Two coaxial leads, each 4.6 mm thick, arch from the electrodes of a titration cell to sockets behind it. This part keeps them side by side, 16 mm between centres, so that they don't tangle with the glassware. Nothing else supports it: it rides on the leads, must not slide along them, and has to go on and come off sideways by hand while both ends are connected. It hangs in laboratory air with some methanol vapour. 1,500 a year are wanted.

Snapping on over a lead takes a plastic that bends and springs back, so I mould it in PA6.

Each eye is 4.3 mm across, 0.3 mm less than the lead, and grips it over a length of 7 mm; that keeps the clip from sliding. The mouths are about 3.8 mm wide, so a lead squeezes in by 0.8 mm and can't fall out. Both open to the same side, and one push fits the pair.

Each eye is a plain ring with a wall of about 1.5 mm, and a bar 1.6 mm thick and 3 mm high joins the two. A block of 14 x 8 mm round one eye would hold its lead no better. Even with a 2.2 mm core on either side of the eye, it would keep 2.9 mm of plastic between the cores and its long sides, nearly twice the ring's wall, and could sink. The wall opposite each mouth bends when the lead snaps in, so I leave it whole: a hole there would weaken it and take a side pin in the mould, and nothing would use it. The mould parts at half height, with 1 degree of draft each way on the outsides of the rings and on the mouths. The eyes and the bar have half a degree each way, which opens the eyes from 4.3 mm at half height to 4.36 mm at their ends, still 0.24 mm less than the lead.

The part in FreeCAD (millimetres):

```python
"""Cable clip."""

import math

import FreeCAD as App
import Part
from FreeCAD import Vector

DRAFT, FINE_DRAFT = 1, 0.5  # the finer one is for the eyes and the bar
CABLE_D = 4.6
CLIP_PITCH = 16
CLIP_H = 7
CLIP_EYE, CLIP_MOUTH = CABLE_D - 0.3, CABLE_D - 0.8

half = CLIP_H / 2
taper = half * math.tan(math.radians(DRAFT))
fine_lean = math.tan(math.radians(FINE_DRAFT))
UP, DOWN = Vector(0, 0, 1), Vector(0, 0, -1)


def mouth_outline(x, z, grow):
    """Rectangle of a mouth at height z, widened by grow on every side."""
    x0, x1 = x - CLIP_MOUTH / 2 - grow, x + CLIP_MOUTH / 2 + grow
    y0, y1 = -grow, 5 + grow
    return Part.makePolygon(
        [Vector(x0, y0, z), Vector(x1, y0, z), Vector(x1, y1, z), Vector(x0, y1, z), Vector(x0, y0, z)]
    )


ring_r = CABLE_D / 2 + 1.4
rings = [
    Part.makeCone(ring_r, ring_r - taper, half, Vector(x, 0, 0), way)
    for x in (-CLIP_PITCH / 2, CLIP_PITCH / 2)
    for way in (UP, DOWN)
]
edge = 0.8 - 1.5 * fine_lean  # half the bar's thickness at its top and bottom
section = [(-0.8, 0), (-edge, -1.5), (edge, -1.5), (0.8, 0), (edge, 1.5), (-edge, 1.5), (-0.8, 0)]
bar_end = Part.makePolygon([Vector(-CLIP_PITCH / 2, y, z) for y, z in section])
bar = Part.Face(bar_end).extrude(Vector(CLIP_PITCH, 0, 0))
clip = bar.multiFuse(rings).removeSplitter()

for x in (-CLIP_PITCH / 2, CLIP_PITCH / 2):
    for way in (UP, DOWN):  # the eye opens toward both ends
        eye = Part.makeCone(
            CLIP_EYE / 2, CLIP_EYE / 2 + half * fine_lean, half, Vector(x, 0, 0), way
        )
        clip = clip.cut(eye)
    # each lead snaps in through a mouth at the back
    mouth = Part.makeLoft(
        [mouth_outline(x, -half, taper), mouth_outline(x, 0, 0), mouth_outline(x, half, taper)],
        True,
        True,
    )
    clip = clip.cut(mouth)

result = clip
Part.show(result)
```
